- Job: a low edge that keeps timber strips from sliding off the rear of a conveyor belt.
- Datum: x from the drive drum's axis, z from the top of the bed; the bed's rear face is the mounting plane.
- It follows a guide that ends at x 1,015 and must still cover the belt's end, which can be set out to x 4,492.
- The belt's surface lies at z 2, rising to 4 at its end. Strips are 10 mm thick or more.
- M6 bolts can go through the bed at z −21, up to x 4,230.
- From x 4,289 a plate lies on the same rear face and reaches up to z −1. From x 4,192 to there it reaches z −39.
- A strip may lean on the rail with 110 N anywhere, its free end included.
- Wood dust. 100 a year.

Most of the rail is backed by the bed, but its last part hangs free over a plate. That end decides the shape.

I take galvanised DX51D, 2.5 thick, cut and folded once, from x 1,030 to 4,510. The upright side is 42 mm high with its top at z 11, which is 9 mm above the belt and 7 at its end, below the thinnest strip's top. Five M6 bolts hold it, 785 mm apart.

From x 4,280 the upright side is cut to 11.5 mm, so it passes 0.5 mm over the plate. This nose sticks out 230 mm, and 110 N at its tip gives 25 N m. The top flange, folded to the rear, takes this. The nose is an angle, so a push to the rear also bends it downward, which adds to the stress. At 14 mm, as on the rest of the rail, the flange would see about 370 MPa, too much for this sheet. So it widens to 25 mm before the nose, which brings the stress to some 115 MPa, and tapers back to 14 at the tip. Under the full load the nose sinks through its 0.5 mm gap and rests on the plate, which relieves it a little.

The tip's free corners are rounded.

The part in FreeCAD (millimetres):

```python
"""Rear rail. A strip with its top edge, on y = 0, folded to the rear; the nose passes over the plate.

x is the brief's. y points up, and y = 0 is the brief's z 11. z = 0 is the mounting plane, with the rear toward -z.
"""

import math

import FreeCAD as App
import Part
from FreeCAD import Vector

CLEAR = {4: 4.5, 5: 5.5, 6: 6.6, 8: 9}
EAR_R = 5
BED_H = 120
BED_Z = 1001
BED_TOP = BED_Z + BED_H
RAIL_X, RAIL_RISE = (1030, 4510), 11
RAIL_T, RAIL_H, RAIL_FLANGE, RAIL_STEP_X, RAIL_STEP_L, RAIL_NOSE_H = 2.5, 42, 14, 4280, 30, 11.5
RAIL_ROOT_W = 25  # the flange, where it carries the nose
RAIL_BOLT_X = [1090 + 785 * k for k in range(5)]
HIGH_BOLT_Z = BED_TOP - 21
RAIL_NOTCH = ((RAIL_STEP_X - RAIL_STEP_L, -RAIL_H), (RAIL_X[1], -RAIL_H), (RAIL_X[1], -RAIL_NOSE_H), (RAIL_STEP_X, -RAIL_NOSE_H))
RAIL_EDGE = list(zip((RAIL_X[0], *RAIL_BOLT_X[-2:], RAIL_STEP_X, RAIL_X[1]), (RAIL_FLANGE, RAIL_FLANGE, RAIL_ROOT_W, RAIL_ROOT_W, RAIL_FLANGE)))
RAIL_SPOTS = [(x, HIGH_BOLT_Z - BED_TOP - RAIL_RISE) for x in RAIL_BOLT_X]


def prism(points, direction):
    return Part.Face(Part.makePolygon(points + points[:1])).extrude(direction)


start, end = RAIL_X

# folded section, with the bend's two arcs about one centre
bend = 2 * RAIL_T
outer_mid = -bend + bend * math.sqrt(0.5)
inner_mid = -bend + RAIL_T * math.sqrt(0.5)
p1 = Vector(start, -RAIL_H, 0)
p2 = Vector(start, -bend, 0)
p3 = Vector(start, 0, -bend)
p4 = Vector(start, 0, -RAIL_ROOT_W)
p5 = Vector(start, -RAIL_T, -RAIL_ROOT_W)
p6 = Vector(start, -RAIL_T, -bend)
p7 = Vector(start, -bend, -RAIL_T)
p8 = Vector(start, -RAIL_H, -RAIL_T)
section = Part.Wire([
    Part.LineSegment(p1, p2).toShape(),
    Part.Arc(p2, Vector(start, outer_mid, outer_mid), p3).toShape(),
    Part.LineSegment(p3, p4).toShape(),
    Part.LineSegment(p4, p5).toShape(),
    Part.LineSegment(p5, p6).toShape(),
    Part.Arc(p6, Vector(start, inner_mid, inner_mid), p7).toShape(),
    Part.LineSegment(p7, p8).toShape(),
    Part.LineSegment(p8, p1).toShape(),
])
rail = Part.Face(section).extrude(Vector(end - start, 0, 0))

# flange outline
below = [Vector(start, 0, -RAIL_H), Vector(end, 0, -RAIL_H)]
below += [Vector(x, 0, -width) for x, width in reversed(RAIL_EDGE)]
rail = rail.cut(prism(below, Vector(0, -RAIL_T, 0)))

# nose and bolt holes
cuts = [prism([Vector(x, y, 0) for x, y in RAIL_NOTCH], Vector(0, 0, -RAIL_T))]
cuts += [Part.makeCylinder(CLEAR[6] / 2, RAIL_T, Vector(x, y, -RAIL_T)) for x, y in RAIL_SPOTS]
rail = rail.cut(cuts).removeSplitter()

# outer corners of the nose's tip
tip = [e for e in rail.Edges if e.BoundBox.XMin > end - 0.01]
corners = [min(tip, key=lambda e: e.CenterOfMass.y), min(tip, key=lambda e: e.CenterOfMass.z)]
rail = rail.makeFillet(EAR_R, corners)

result = rail
Part.show(result)
```
